Sixty a year: the piece that holds the drone's frame up off its foot plates.

Take the top of the foot plate as zero; the ground is 12 mm below it. The plate is flat, 110 mm across. The lowest strut end of the frame has its flat underside at 57 mm, 22 mm wide round the axis. An M8 bolt runs up the axis from under the plate, through your part and the strut ends, into the rotor's post, and draws everything together. Below the 57 mm level the struts swell out from about 40 mm off the axis, so stay within a radius of 35 mm.

In a bad landing one foot takes the whole craft, 1.5 kN, with 250 N sideways at the ground. It stands in grass and dust.

The neighbours fix the length at 57 mm and ask for a hole along the axis. What remains is the diameter.

A 25 mm round covers the 22 mm width of the strut's end. Upright, 1.5 kN on 434 mm2 is 3.5 MPa. The sideways push acts 69 mm below the strut's end and bends the stem with 17 N m, or 11 MPa. So 6061 is ample, and anodising protects it on the ground.

It is turned from bar, drilled 8.5 mm for the bolt, parted off and faced. Both faces must be square, because the bolt clamps the foot through them. There is no thread in the part: the bolt goes on into the post. The outer edges are broken by 0.5 mm.

The part in CadQuery (millimetres):

```python
"""Foot stem."""

import cadquery as cq

RING_Z = 72
LEAD_IN = 0.5
EYE_T = 6
BOLT_HOLE = 8.5
PAD_T = 8
FOOT_T = 4
STEM_D = 25
STEM_L = RING_Z - EYE_T / 2 - PAD_T - FOOT_T
d = STEM_D
bore = BOLT_HOLE
height = STEM_L

ring = (
    cq.Workplane("XY")
    .circle(d / 2)
    .extrude(height)
    .edges("%CIRCLE")
    .chamfer(LEAD_IN)
    .faces(">Z")
    .workplane(origin=(0, 0, height))
    .hole(bore)
)

result = ring
```
